- Upper half of a folding quadcopter arm. It carries a motor and turns 90 degrees clockwise, seen from above, to fold.
- Datum: pivot axis, x towards the motor, z from the ground, mm.
- Pivot post: 3.0 thick at z = 15, 2.9 at z = 9. The ears leave z = 8.5 to 13.9 for the arm, with more room above the root.
- Spring leaf: 3.2 wide, face 3.27 from the axis on the side away from the open arm, tip at z = 15. A vee groove down the middle of its face, 0.21 deep at the tip, takes the arm's tooth. It must catch in both positions.
- Motor at x = 19.5: can 7 across, front face at z = 17, neck 2.4. It goes in from below. Propeller hub starts at z = 18.7.
- Lower half: meets it at z = 11, held by a 1.4 x 5 screw at x = 12.9, whose head seats at z = 7.55.
- Two 0.6 leads end in a plug 3.24 x 1.25 in section, which must pass the pivot.
- Motor: about 0.15 N lift and 0.83 mN m at full throttle, 1.2 W of heat in hover.
- 400,000 a year.

Flight loads are small; heat, wiring and knocks shape this arm. It is injection-moulded ABS, open underneath so that one core forms the motor's bore and the wire channel.

The bore is only 0.07 mm wider than the can at the top, to pass heat into the wall. Four ribs, 0.06 mm tight over 3 mm, centre the motor. It stops under a 1 mm crown with four notches for the propeller's wash.

The root is a 6.34 mm drum with a 3.1 mm eye. On top, a cam carries two teeth 90 degrees apart. They reach radius 3.6 mm, so they lift the leaf 0.33 mm, and their 42 degree flanks let a hand push them out.

A keyhole 1.35 mm wide beside the eye passes the plug edgewise and then keeps the leads clear of the post.

A web 1.5 mm thick joins eye and screw boss, to carry a knock on the pod.

CAD program (build123d, mm):

```python
"""Arm A."""

import math
from build123d import *

ARM_LENGTH = 19.5
FOLD = 90  # the front arms meet ahead of the nose, the rear arms behind the tail
THIN_WALL = 1.06
DRAFT, RIB_DRAFT, NOTCH_DRAFT = 2, 0.6, 2.2
PLAY = 0.1
SCREW_LENGTH = 5
PILOT_D = 1.1
PILOT_REACH = SCREW_LENGTH + 0.5  # from the head's seat to the floor of the pilot hole
SEAM = 11
FAR = 32  # beyond the end of the arm
EYE_D = 3.1
DRUM_R = 3.17  # the arm's root is a closed drum
KEYHOLE_ANGLE, KEYHOLE_R, KEYHOLE_WIDTH = 28, 2.8, 1.35  # the plug is threaded through eye and keyhole, and the leads stay in the keyhole, under the ear
CAM_R, CAM_TOP, CAM_KNEE, CAM_SPARE = 3.6, 15, 14.3, 27  # teeth are ramped under the knee; the cam runs on past each by these degrees
DETENT_TIP = 0.3
DETENT_FLANK = 0.6
DETENT_RAMP = 42
ARM_HALF, ARM_BOTTOM, ARM_TOP, ARM_BEVEL = 3.15, 8.6, 13.8, 0.65
CHANNEL_HALF, CHANNEL_START, HUB_START = 2.1, 2.7, 0.9  # way of the leads along the arm; the eye's hub reaches down into the lower half
COLLAR_R, COLLAR_TOP, CROWN_R, CROWN_TOP = 5.1, 14.1, 4.55, 18
CROWN_HOLE_D, CROWN_NOTCH, CROWN_NOTCH_R, CROWN_NOTCH_Z = 4.4, 1.6, 3.0, 16.4
LUG_X = ARM_LENGTH - 1.2
LUG_WIDTH = 3.4
LUG_REACH = 6.5
LUG_R = 0.9
LUG_TOP = 13.3
LUG_CORE_D, LUG_CORE_Y, LUG_CORE_DEPTH = 1.1, 5, 1.3
PRONG_GAP = 3.3
PRONG_TOP = 14.3
PRONG_PLAN = [(2.1, 3.4, 1), (5.5, 1.85, 0.6)]  # circles about the motor: the collar flares into each prong's tip
RIB_X, RIB_HALF, RIB_WIDTH = ARM_LENGTH - 4.3, 4.1, 1.3
SLOT_ANGLE, SLOT_WIDTH, SLOT_R, SLOT_HALF = 42, 1.0, 3.2, 1.2
ARM_SCREW_X = 12.9
ARM_SCREW_Z = 7.55
ARM_BOSS_D, ARM_BOSS_END, ARM_WEB = 2.95, 8.6, 1.5
BOSS_PASS_D, BOSS_PASS_DEPTH = 4.46, SEAM - ARM_BOTTOM - THIN_WALL  # the channel widens round the boss, for the leads to pass
MOTOR_D = 7
MOTOR_TOP = 17
MOTOR_GRIP, MOTOR_SEAT, SEAT_RIB = 0.06, 3, 24  # on the diameter of four ribs, their length, and their width in degrees


def lean(height, angle=DRAFT):
    return abs(height) * math.tan(math.radians(angle))


def both_sides(side):
    """A plan's right side and its mirror image, anticlockwise."""
    return [*side, *((-x, *rest) for x, *rest in reversed(side))]


def plan(circles, z, inset=0.0, least=0.3):
    """Arcs joined by their tangents, drawn in by inset. A corner that would vanish keeps the least radius and moves inward."""
    def normal(a, b):
        span = Vector(b[0] - a[0], b[1] - a[1])
        along, sine = span.normalized(), (a[2] - b[2]) / span.length
        return along * sine + Vector(along.Y, -along.X) * math.sqrt(1 - sine * sine)

    normals = [normal(a, b) for a, b in zip(circles, [*circles[1:], circles[0]])]
    arcs = []
    for (x, y, radius), before, after in zip(circles, [normals[-1], *normals], normals):
        way = math.copysign(1, radius)
        turn = (way * math.degrees(math.atan2(before.cross(after).Z, before.dot(after)))) % 360
        middle, centre, r = before.rotate(Axis.Z, way * turn / 2), Vector(x, y, z), radius - inset
        if radius > 0 and r < least:
            centre, r = centre - middle * ((least - r) / math.cos(math.radians(turn / 2))), least
        arcs.append([centre + n * r for n in (before, middle, after)])
    edges = []
    for arc, following in zip(arcs, [*arcs[1:], arcs[0]]):
        edges += [Edge.make_three_point_arc(*arc), Edge.make_line(arc[2], following[0])]
    return Face(Wire(edges))


def polygon(points, plane=Plane.XY):
    return plane * Face(Wire.make_polygon([Vector(*p) for p in points]))


def oblong(x0, x1, y0, y1, z, inset=0.0, r=0.0):
    x0, x1, y0, y1 = min(x0, x1), max(x0, x1), min(y0, y1), max(y0, y1)
    if r:
        return plan([(x1 - r, y0 + r, r), (x1 - r, y1 - r, r), (x0 + r, y1 - r, r), (x0 + r, y0 + r, r)], z, inset, 0.1)
    return polygon([(x0 + inset, y0 + inset, z), (x1 - inset, y0 + inset, z), (x1 - inset, y1 - inset, z), (x0 + inset, y1 - inset, z)])


def block(x0, x1, y0, y1, root, tip, draft=RIB_DRAFT, r=0.0):
    """The two ends of a drafted block that narrows from the height root to the height tip."""
    return [oblong(x0, x1, y0, y1, root, 0, r), oblong(x0, x1, y0, y1, tip, lean(tip - root, draft), r)]


def disc(d, z, at=(0, 0)):
    return Face(Wire.make_circle(d / 2, Plane((*at, z))))


def pin(d, root, tip, at=(0, 0), draft=RIB_DRAFT):
    """The two ends of a drafted pin of diameter d at its root."""
    return [disc(d, root, at), disc(d - 2 * lean(tip - root, draft), tip, at)]


def turned(points):
    """Half of a section about z, closed along the axis; points are (radius, height), or (radius, height, rounding)."""
    section = polygon([(0, points[0][1]), *(point[:2] for point in points), (0, points[-1][1])])
    for r, z, rounding in (point for point in points if len(point) > 2):
        section = section.fillet_2d(rounding, [section.vertices().sort_by_distance((r, z, 0))[0]])
    return Plane.XZ * section


def across(points, x):
    """A section (y, z) at x, symmetric about y = 0."""
    return polygon(both_sides(points), Plane.YZ.offset(x))


def plans(circles, levels, inset=0.0):
    """One plan at each level (height, step inward)."""
    return [plan(circles, z, step + inset) for z, step in levels]


def detent(z, less=0.0):
    """The vee of the detent's tooth and groove, on the side of the pivot away from the arm."""
    tip, base = DETENT_TIP / 2, DETENT_TIP / 2 + lean(DETENT_FLANK, 90 - DETENT_RAMP)
    r = CAM_R - less
    return polygon([(-r, tip, z), (-r, -tip, z), (DETENT_FLANK - r, -base, z), (DETENT_FLANK - r, base, z)])


POD, ARM_SCREW = (ARM_LENGTH, 0), (ARM_SCREW_X, 0)


def pod_fitting(ends):
    """A lug of the pod, from the seam to its bevelled end."""
    with BuildPart() as fitting:
        loft(ends, ruled=True)
        chamfer(fitting.faces().sort_by(Axis.Z)[-1 if ends[1].center().Z > SEAM else 0].edges(), 0.35)
    return fitting.part


def pod_fittings(lug, prong, rib):
    """Side lugs, prongs and ribs of one half of the pod, from the seam to those heights."""
    prongs = [*((ARM_LENGTH + x, -y, r) for x, y, r in PRONG_PLAN), *((ARM_LENGTH + x, y, r) for x, y, r in reversed(PRONG_PLAN))]
    return [pod_fitting(block(LUG_X - LUG_WIDTH / 2, LUG_X + LUG_WIDTH / 2, -LUG_REACH, LUG_REACH, SEAM, lug, DRAFT, LUG_R)),
            pod_fitting(plans(prongs, [(SEAM, 0), (prong, lean(prong - SEAM))])),
            pod_fitting(block(RIB_X - RIB_WIDTH / 2, RIB_X + RIB_WIDTH / 2, -RIB_HALF, RIB_HALF, SEAM, rib, DRAFT, 0.5))]


def pod_slots(way):
    """The two slots that cross the pod's seam, and the cores of its lugs, on the side way of the seam."""
    ends = block(SLOT_R, LUG_REACH, -SLOT_WIDTH / 2, SLOT_WIDTH / 2, SEAM, SEAM + way * SLOT_HALF, 3)
    return [*([Pos(*POD) * Rot(0, 0, side * SLOT_ANGLE) * end for end in ends] for side in (-1, 1)),
            *(pin(LUG_CORE_D, SEAM, SEAM + way * LUG_CORE_DEPTH, (LUG_X, side * LUG_CORE_Y), DRAFT) for side in (-1, 1))]


def crown_notches():
    ends = block(CROWN_NOTCH_R, COLLAR_R, -CROWN_NOTCH / 2, CROWN_NOTCH / 2, CROWN_NOTCH_Z, CROWN_TOP + 0.1, -3)
    return [[Pos(*POD) * Rot(0, 0, angle) * end for end in ends] for angle in range(0, 360, 90)]


def channel(way, start):
    """The section of the wire channel in the upper (1) or lower (-1) half of an arm, where it starts."""
    far = ARM_TOP - THIN_WALL if way > 0 else ARM_BOTTOM + THIN_WALL
    half = CHANNEL_HALF
    return across([(half, SEAM), (half - 0.06, far - way * 0.25), (half - 0.31, far)], start)


def boss_pass(way):
    """The two ends of the room round the screw's boss, on the side way of the seam."""
    return pin(BOSS_PASS_D, SEAM, SEAM + way * BOSS_PASS_DEPTH, ARM_SCREW, NOTCH_DRAFT)


def arm_room():
    """What the mould's core forms. The can lies close to the bore, to pass its heat on, and four ribs grip it."""
    r = MOTOR_D / 2
    seat, start, axis = r - MOTOR_GRIP / 2, MOTOR_TOP - MOTOR_SEAT, Axis((*POD, 0), (0, 0, 1))
    rib = polygon([(seat, MOTOR_TOP), (seat, start), (r + 0.1, start - 0.6), (r + 0.1, MOTOR_TOP)], Plane.XZ)
    with BuildPart() as bore:
        revolve(Pos(*POD) * turned([(r + 0.3, SEAM), (r + 0.085, SEAM + 0.3), (r + 0.035, MOTOR_TOP)]), axis)
        for angle in range(45, 360, 90):
            revolve(Pos(*POD) * Rot(0, 0, angle - SEAT_RIB / 2) * rib, axis, SEAT_RIB, mode=Mode.SUBTRACT)
    with BuildPart() as room:
        extrude(channel(1, CHANNEL_START), amount=ARM_LENGTH - CHANNEL_START, dir=(1, 0, 0))
        add(bore.part)
        for ends in [*pod_slots(1), boss_pass(1)]:
            loft(ends, ruled=True)
    return room.part


def tooth_places(hand):
    """One tooth holds the arm open, the other folded."""
    return [Rot(0, 0, 0), Rot(0, 0, -hand * FOLD)]


def detent_cam(hand):
    """It stands on the drum, inside the upper ear"""
    ends = [Vector(-3 * CAM_R, 0, ARM_TOP).rotate(Axis.Z, hand * angle) for angle in (CAM_SPARE, -FOLD / 2, -FOLD - CAM_SPARE)]
    tooth = [detent(ARM_TOP, CAM_R - DRUM_R + 0.05), detent(CAM_KNEE), detent(CAM_TOP)]
    with BuildPart() as cam:
        extrude(disc(2 * DRUM_R, ARM_TOP), amount=CAM_TOP - ARM_TOP)
        extrude(polygon([(0, 0, ARM_TOP), *ends]), amount=CAM_TOP - ARM_TOP, dir=(0, 0, 1), mode=Mode.INTERSECT)
        for place in tooth_places(hand):
            loft([place * section for section in tooth], ruled=True)
    return cam.part


hand = -1

top_half, hub_end = ARM_HALF - lean(ARM_TOP - ARM_BEVEL - SEAM, NOTCH_DRAFT), ARM_BOTTOM + THIN_WALL + PLAY
with BuildPart() as gap:  # between the prongs, down to the collar
    extrude(oblong(ARM_LENGTH, FAR, -PRONG_GAP / 2, PRONG_GAP / 2, SEAM), amount=CROWN_TOP - SEAM, taper=-1)
with BuildPart() as fittings:
    add(pod_fittings(LUG_TOP, PRONG_TOP, ARM_TOP - 0.1))
    add(gap.part, mode=Mode.SUBTRACT)
with BuildPart() as arm:
    loft(plans([(ARM_LENGTH, 0, ARM_HALF), (0, 0, ARM_HALF)],
               [(SEAM, 0), (ARM_TOP - ARM_BEVEL, ARM_HALF - top_half), (ARM_TOP, ARM_HALF - top_half + ARM_BEVEL)]), ruled=True)
    extrude(disc(2 * DRUM_R, SEAM), amount=ARM_TOP - SEAM)
    revolve(Pos(*POD) * turned([(COLLAR_R, SEAM), (COLLAR_R - 0.1, COLLAR_TOP - 0.4), (CROWN_R + 0.1, COLLAR_TOP), (CROWN_R, CROWN_TOP, 0.3)]), Axis((*POD, 0), (0, 0, 1)))
    add([fittings.part, detent_cam(hand)])
    add(arm_room(), mode=Mode.SUBTRACT)
    # the crown: a hole for the bearing's neck and four cooling notches
    extrude(disc(CROWN_HOLE_D, MOTOR_TOP, POD), amount=CROWN_TOP - MOTOR_TOP, mode=Mode.SUBTRACT)
    for notch in crown_notches():
        loft(notch, ruled=True, mode=Mode.SUBTRACT)
    # hub, screw boss, and the web between them that carries a knock on the pod; the eye with its keyhole
    loft(block(HUB_START, CHANNEL_START, hand * (CHANNEL_HALF - PLAY), -hand * ARM_WEB / 2, SEAM, hub_end + 0.15, 4), ruled=True)
    loft(pin(ARM_BOSS_D, ARM_BOSS_END, ARM_TOP - 0.5, ARM_SCREW, -RIB_DRAFT), ruled=True)
    loft(block(HUB_START + 0.3, ARM_SCREW_X, -ARM_WEB / 2, ARM_WEB / 2, ARM_TOP - 0.5, hub_end), ruled=True)
    revolve(turned([(EYE_D / 2, hub_end), (EYE_D / 2, CAM_TOP - 0.3), (EYE_D / 2 + 0.3, CAM_TOP)]), Axis.Z, mode=Mode.SUBTRACT)
    keyhole = plan([(KEYHOLE_R, 0, KEYHOLE_WIDTH / 2), (0, 0, KEYHOLE_WIDTH / 2)], hub_end)
    extrude(Rot(0, 0, -hand * KEYHOLE_ANGLE) * keyhole, amount=ARM_TOP - hub_end, mode=Mode.SUBTRACT)
    extrude(disc(PILOT_D, ARM_BOSS_END, ARM_SCREW), amount=ARM_SCREW_Z + PILOT_REACH - ARM_BOSS_END, mode=Mode.SUBTRACT)

result = arm.part
```
